We need the upright back of a fork carriage, 300 a year. Heights are above the floor with the forks lowered; y is from the centre line.

- Each fork carries 9.8 kN, 805 mm ahead of the plate. It is a downward-open channel, 160 mm wide with 8 mm walls, from 15 to 90 mm high, centred at |y| = 267.5.
- Upright webs, 8 mm thick, stand beside each fork at |y| 180 to 187 and 348 to 355, up to 575 mm.
- Behind the plate, roller cheeks join at |y| 244 to 263, from 125 to 575 mm.
- Fixed legs, 120 mm wide and 78 mm high, pass through under the forks. So do a ledge, 132 mm wide, in the middle and a cable up to 105 mm high.
- M18 sensors at (±220, 140).
- A camera in front: M5 at (±55, 360), M20 x 1.5 cable entry at (0, 425).
- A junction box behind: M5 at (±47, 213) and (±47, 267).

The webs bring the forks' moment in beside the cheeks, not in line with them, so the plate bends between the two. Each fork makes 7.9 kN m, half of it in each web. The cheeks take it up over 450 mm of height, so the edge load peaks near 117 N/mm. With 85 mm from outer web to cheek, a 19 mm plate sees about 165 MPa, under half of the 345 MPa at which S355 yields in this thickness. At 12.7 mm it would be near 370 MPa, past yield.

I laser cut it from S355, which welds to forks and cheeks, and tap it afterwards. The six M5 holes are too small for the laser in 19 mm plate, so they are drilled 4.2 mm. The cable entry is cut at 18.5 mm; the program draws both threads at their nominal size. It is 711 mm wide, flush with the outer webs, and 570 mm high.

The lower edge has three openings. Two follow the forks' inside, 144 mm wide and up to 82 mm, and clear the legs. The middle one rises to 115 mm over ledge and cable.

The part in OpenSCAD (millimetres):

```openscad
// Carriage plate, drawn flat: x is the brief's y, y is the height above the floor, and z runs rearward from the front face.

$fn = 96;
eps = 0.01;

T8 = 7.94;
T19 = 19.05;
ENTRY_D = 20;
FORK_LOW = 90;
FORK_SPAN = 695;  // for reels, and for 1000 x 1200 pallets (EN 13698-2) with 710 between their outer blocks
FORK_W = 160;
LEG_Y = (FORK_SPAN - FORK_W) / 2;
FORK_H = 75;
PLATE_TOP = 585;
FORK_UNDER = FORK_LOW - FORK_H;
HEEL_EYE_Y = 220;
HEEL_EYE_Z = 140;
CAMERA_Z = 360;
CAMERA_ENTRY = [0, 425];
JUNCTION_Z = 240;
PLATE_NOTCH = 115;
SIDES = [-1, 1];

function grid(across, up, middle = [0, 0]) =
    [for (a = SIDES, b = SIDES) middle + [a * across / 2, b * up / 2]];

function pair(pitch, middle = [0, 0]) =
    [for (a = SIDES) middle + [a * pitch / 2, 0]];

// The fixing holes of a flanged unit.
function unit_holes(y, z, across, up) = grid(across - 16, up - 16, [y, z]);

function unit(v) = v / norm(v);

// Points of the arc of radius r that rounds corner b between its neighbours a and c.
function rounded(a, b, c, r) =
    let (
        u = unit(a - b),
        v = unit(c - b),
        half = acos(u * v) / 2,
        centre = b + unit(u + v) * r / sin(half),
        start = b + u * r / tan(half) - centre,
        from = atan2(start[1], start[0]),
        sweep = sign(cross(v, u)) * (180 - 2 * half),
        n = ceil($fn * abs(sweep) / 360)
    )
    [for (i = [0 : n]) centre + r * [cos(from + sweep * i / n), sin(from + sweep * i / n)]];

function xy(c) = [c[0], c[1]];

// A closed outline through corners [u, v, radius].
module outline(corners) {
    n = len(corners);
    polygon([
        for (i = [0 : n - 1])
            let (
                b = corners[i],
                points = b[2] > 0
                    ? rounded(xy(corners[(i + n - 1) % n]), xy(b), xy(corners[(i + 1) % n]), b[2])
                    : [xy(b)]
            )
            each points
    ]);
}

// Corners on one side of the v axis, and their mirror images.
function upright(half) = concat(
    half,
    [for (i = [len(half) - 1 : -1 : 0]) [-half[i][0], half[i][1], half[i][2]]]
);

module holes(places, d) {
    for (p = places)
        translate([p[0], p[1], -eps])
            cylinder(d = d, h = T19 + 2 * eps);
}

module carriage_plate() {
    out = LEG_Y + FORK_W / 2 + T8;
    leg_in = LEG_Y - FORK_W / 2 + T8;
    leg_out = LEG_Y + FORK_W / 2 - T8;

    difference() {
        linear_extrude(height = T19)
            outline(upright([
                [leg_in - 60, PLATE_NOTCH, 15],
                [leg_in - 22, FORK_UNDER, 4],
                [leg_in, FORK_UNDER, 0],
                [leg_in, FORK_LOW - T8, 12],
                [leg_out, FORK_LOW - T8, 12],
                [leg_out, FORK_UNDER, 0],
                [out, FORK_UNDER, 0],
                [out, PLATE_TOP, 10]
            ]));
        holes([for (s = SIDES) [s * HEEL_EYE_Y, HEEL_EYE_Z]], 18.5);
        holes([CAMERA_ENTRY], ENTRY_D);
        holes(pair(110, [0, CAMERA_Z]), 5);
        holes(unit_holes(0, JUNCTION_Z, 110, 70), 5);
    }
}

carriage_plate();
```
